Both eyes of a toy robot flip over together, half a turn at a time, on one cross shaft driven by a small pinion. All x values are from the shaft's middle, in mm.

- Cradles 1.8 thick, centred on x ±35.9, have slots 3.25 wide for the ends.
- Each eye is a hollow ball made of two halves, cemented together round the shaft. Its end walls lie at x 5.5 to 8.0 and 31.4 to 33.9, and the same on the other side. The opening in each wall is 2.4 × 3.6.
- The pinion is 2.8 wide, centred on x 3.7, with a 3.58 square hole. It goes on from the left (+x) end before the eyes, and must not wander toward the middle.
- Torque is under 0.01 N m. A poke can push an eye back 0.6 before it meets a stop.
- The eyes must stay in step and in place along the shaft. 100,000 a year.

With so little torque, flats are enough to drive everything, and no pins or glue are needed on the shaft. It is moulded in nylon (PA6), which bends with a poke and runs well in plain cradles. The mould parts through the axis.

The basic bar is 2.3 × 3.5 mm. That section passes through the eyes' end walls and keys both eyes at the same angle. Inside each ball the bar grows to a full 3.5 mm square, 23 mm long. The walls close on either side of it, so the eye has only about 0.2 mm to slide each way.

The middle is also 3.5 mm square and drives the pinion with 0.08 mm of play. Nothing on the left side is larger, so the pinion slips on from that end. It stops against a round shoulder 5.6 mm across and 1.4 mm thick, and the left eye then shuts it in.

The ends are 3 mm round pivots, 2.6 mm long and chamfered.

The model, in FreeCAD:

```python
"""Eye shaft."""

import FreeCAD as App
import Part
from FreeCAD import Vector

EYE_X = 19.7
EYE_FLAT = 14.2
SHAFT, SHAFT_FLATS, PIVOT_R, CRADLE_X, CRADLE_T = 3.5, 2.3, 1.5, 35.9, 1.8
GEAR_X, GEAR_W = 3.7, 2.8
EYE_INSIDE = EYE_FLAT - 2.8


def make_bar(x, length, width):
    """A bar along x, centred on (x, 0, 0)."""
    return Part.makeBox(length, width, SHAFT, Vector(x - length / 2, -width / 2, -SHAFT / 2))


def make_eye_shaft():
    """A square bar with a shoulder for the pinion. The walls of each eye close on two pairs of flats."""
    key_end = CRADLE_X - CRADLE_T / 2 - 0.5
    shaft = make_bar(0, 2 * key_end, SHAFT_FLATS)
    middle = make_bar(0, 2 * (EYE_X - EYE_FLAT - 0.3), SHAFT)
    eyes = [make_bar(x, 2 * EYE_INSIDE + 0.2, SHAFT) for x in (EYE_X, -EYE_X)]

    pivot = Part.makeCylinder(PIVOT_R, CRADLE_T + 0.8, Vector(key_end, 0, 0), Vector(1, 0, 0))
    tip = max(pivot.Edges, key=lambda e: e.CenterOfMass.x)
    pivot = pivot.makeChamfer(0.3, [tip])
    pivots = [pivot, pivot.mirror(Vector(0, 0, 0), Vector(1, 0, 0))]

    shoulder_x = GEAR_X - GEAR_W / 2 - 0.75
    shoulder = Part.makeCylinder(2.8, 1.4, Vector(shoulder_x - 1.4 / 2, 0, 0), Vector(1, 0, 0))
    return shaft.multiFuse([middle, *eyes, *pivots, shoulder]).removeSplitter()


result = make_eye_shaft()
Part.show(result)
```
